Grippers are bolted to the end of a robot through an ISO 9409-1-50-4-M6 face: 63 mm outside, a 31.5 mm recess, four M6 threads and one 6 mm dowel on a 50 mm circle. That face must lie 15 mm in front of a strain-wave reducer's output, which is 62 mm across, stands 3 mm out of its fixed housing and has eight M4 threads, 7 mm deep, on a 46 mm circle. The piece carries 216 N and 49 N m of tilt, turns with up to 56 N m, sees coolant and many tool changes, and needs a radial 5 mm hole in its rim, 11 mm behind the tool face and opposite the dowel, for a zeroing gauge whose second pin enters the wrist 35 mm further back; plan for 500 a year.

Tools are changed often, so the M6 threads and the dowel's hole should be in steel. C45 is turned, drilled, reamed and blackened.

The piece is 15 mm thick from the reducer's face to the tool face. At the back, a 2.5 mm lip fits over the 62 mm output and centres it, 0.5 mm clear of the housing. The rim is 76 mm across, which leaves metal for the radial gauge hole, and steps down to the standard's 63 mm for the last 6 mm. The 31.5 mm recess is 6 mm deep over a 9 mm floor.

Both screw circles share a narrow ring. The eight M4 holes start at 22.5°, between the M6 threads and the dowel, with 2.8 mm of wall. Counterbores 8.5 mm deep sink their heads below the tool face and leave 6.5 mm of grip. Tilt adds only 4 × 49 / (8 × 0.046) = 530 N to the worst screw.

CAD program (CadQuery, mm):

```python
"""Tool flange, in the reducer's frame: the output's face is at z = 19 and the tool face at z = 34.

The x positions are measured from the wrist's centre, 66 mm behind z = 0; forward is -x.
"""

import math
import cadquery as cq

FLANGE_X = -100  # wrist centre to the tool face
LEAD = 0.6  # lead-in chamfer of seats and spigots
GAUGE_PIN = 5


def reamed(plane, at, d, depth):
    """A blind reamed hole with its drilled floor, sunk from a point along the plane's -y."""
    pilot, deep = d - 0.2, depth + 1
    tip = deep + pilot / 2 * math.tan(math.radians(20))
    return (
        cq.Workplane(plane, origin=at)
        .polyline([(0, -tip), (pilot / 2, -deep), (pilot / 2, -depth), (d / 2, -depth), (d / 2, 0), (0, 0)])
        .close()
        .revolve(360, (0, 0), (0, 1))
    )


FLANGE_SEAT_X = -66
FLANGE_GAUGE_X = -89  # in the tool flange's rim
OUT_20, TOOL_FACE = 19, FLANGE_SEAT_X - FLANGE_X
OUT_D, OUT_PCD, OUT_COUNT = 62, 46, 8
SEAT_DEPTH = 2.5
ISO_D, ISO_RECESS, ISO_PCD, ISO_DOWEL = 63, 31.5, 50, 6

# flange with the seat for the output
flange = (
    cq.Workplane("XY", origin=(0, 0, OUT_20 - SEAT_DEPTH))
    .circle(38)
    .extrude(TOOL_FACE - 6 - OUT_20 + SEAT_DEPTH)
    .faces("<Z")
    .workplane()
    .hole(OUT_D, SEAT_DEPTH)
    .edges("<Z or >Z")
    .chamfer(LEAD)
)

# spigot with the recess for the tool
flange = (
    flange.faces(">Z")
    .workplane()
    .circle(ISO_D / 2)
    .circle(ISO_RECESS / 2)
    .extrude(6)
    .edges(">Z")
    .chamfer(LEAD)
)

# screws to the output, then the tool's threads
flange = (
    flange.faces(">Z")
    .workplane()
    .polarArray(OUT_PCD / 2, 180 / OUT_COUNT, 360, OUT_COUNT)
    .cboreHole(4.5, 7.5, 8.5)
    .faces(">Z")
    .workplane()
    .polarArray(ISO_PCD / 2, 45, 360, 4)
    .hole(6)
)

# dowel hole in the tool face and gauge hole in the rim
result = flange.cut(reamed("XZ", (0, -ISO_PCD / 2, TOOL_FACE), ISO_DOWEL, 7)).cut(
    reamed("XY", (0, 38, FLANGE_SEAT_X - FLANGE_GAUGE_X), GAUGE_PIN, 6)
)
```
